On a robot's forearm a belt turns the input shaft of the wrist reducer. Design the pulley on that shaft: 24 teeth, HTD 5M, belt 9 mm wide.

Zero is the floor of the belt room, outward positive. The shaft is 10 mm thick. Its shoulder, 15 mm across, is at 6.5 and its end at 15; it has a 3 mm key and an M4 end thread, for a screw with a washer of 14 × 1. The belt runs from 10 to 19. The reducer's case has a boss of 40 mm up to 6, and the cover's inner wall is at 24.

The motor pulley guides the belt's inner edge, so this one guides the outer edge. It is fitted together with the belt. Torque peaks at 0.7 N m, reversing, at 6,300 rpm, in a dry room. We need 3,000 a year.

24 teeth at 5 mm pitch make a rim of 37.1 mm. At 6,300 rpm with constant reversing a light pulley helps, so it is turned from 7075-T6 aluminium, grooved on the mill and broached.

The teeth run from 9.6 to 19.4, 0.4 mm wider than the belt on each side. The flange is on the outer end, 43 mm across and 2 thick. It ends at 21.4, almost 3 mm short of the cover.

On the inner side a nose of 15 mm meets the shaft's shoulder, then a 20 mm hub leads to the toothed part. That starts 3.6 mm above the reducer's boss.

From outside the pulley is hollowed to 25 mm. This saves weight and sinks the end screw below the flange. About 4 mm remains under the grooves, and the hub keeps 8.5 mm of length on the shaft.

The part in CadQuery (millimetres):

```python
"""B driven pulley."""

import math
import cadquery as cq

LEAD = 0.3  # lead-in chamfer
T_SHAFT = 10
KEY = 3  # DIN 6885
KEYWAY_TOP = T_SHAFT / 2 + 1.4  # DIN 6885
CHEEK_FLOOR = 73
JOURNAL_END = CHEEK_FLOOR + 6.5
KEYED_NOSE = 15
PULLEY_TEETH = (9.6, 19.4)
PULLEY_WEB = 15.5

# toothed belt HTD 600-5M-9
DRIVEN = 24
PITCH = 5
LINE = 0.57  # from the rim to the cords
GROOVE = (3.2, 2.15, 0.45)  # width, depth and tip radius


def driven_pulley_profile(d):
    """The profile (radius, z) with its square outer corners broken."""
    (start, end), nose, c = PULLEY_TEETH, JOURNAL_END - CHEEK_FLOOR, LEAD
    bore, hub, collar, rim, flange, recess = T_SHAFT / 2, KEYED_NOSE / 2, 10, d / 2, d / 2 + 3, (round(d) - 12) / 2
    top = end + 2
    return [
        (bore, nose + c), (bore + c, nose),
        (hub - c, nose), (hub, nose + c),
        (hub, nose + 1),
        (collar - c, nose + 1), (collar, nose + 1 + c),
        (collar, start),
        (rim - c, start), (rim, start + c),
        (rim, end),
        (flange - c, end), (flange, end + c),
        (flange, top - c), (flange - c, top),
        (recess + c, top), (recess, top - c),
        (recess, PULLEY_WEB),
        (bore + c, PULLEY_WEB), (bore, PULLEY_WEB - c),
    ]


def groove_cutter(rim, start, end):
    """The groove on +x: tip, root and tip arcs, open beyond the rim."""
    width, depth, tip = GROOVE
    half = width / 2
    root, reach = cq.Vector(rim - depth + half, 0, 0), rim + 0.02 - tip
    angle = math.acos((root.x ** 2 + reach ** 2 - (half + tip) ** 2) / (2 * root.x * reach))
    centre = cq.Vector(reach * math.cos(angle), reach * math.sin(angle), 0)
    outward, inward = centre.normalized(), (root - centre).normalized()
    first = [centre + toward.normalized() * tip for toward in (outward, outward + inward, inward)]
    (x0, y0), (x1, y1), (x2, y2) = [(p.x, p.y) for p in first]
    return (
        cq.Workplane("XY", origin=(0, 0, start))
        .moveTo(x0, y0)
        .threePointArc((x1, y1), (x2, y2))
        .threePointArc((rim - depth, 0), (x2, -y2))
        .threePointArc((x1, -y1), (x0, -y0))
        .lineTo(1.1 * x0, -1.1 * y0)
        .lineTo(1.1 * x0, 1.1 * y0)
        .close()
        .extrude(end - start)
    )


d = DRIVEN * PITCH / math.pi - 2 * LINE

pulley = cq.Workplane("XZ").polyline(driven_pulley_profile(d)).close().revolve(360, (0, 0, 0), (0, 1, 0))

groove = groove_cutter(d / 2, *PULLEY_TEETH).val()
grooves = cq.Workplane("XY").polarArray(0, 0, 360, DRIVEN).eachpoint(lambda place: groove.moved(place))
pulley = pulley.cut(grooves)

keyway = cq.Workplane("XY").box(KEYWAY_TOP, KEY, PULLEY_WEB, centered=(False, True, False))
result = pulley.cut(keyway)
```
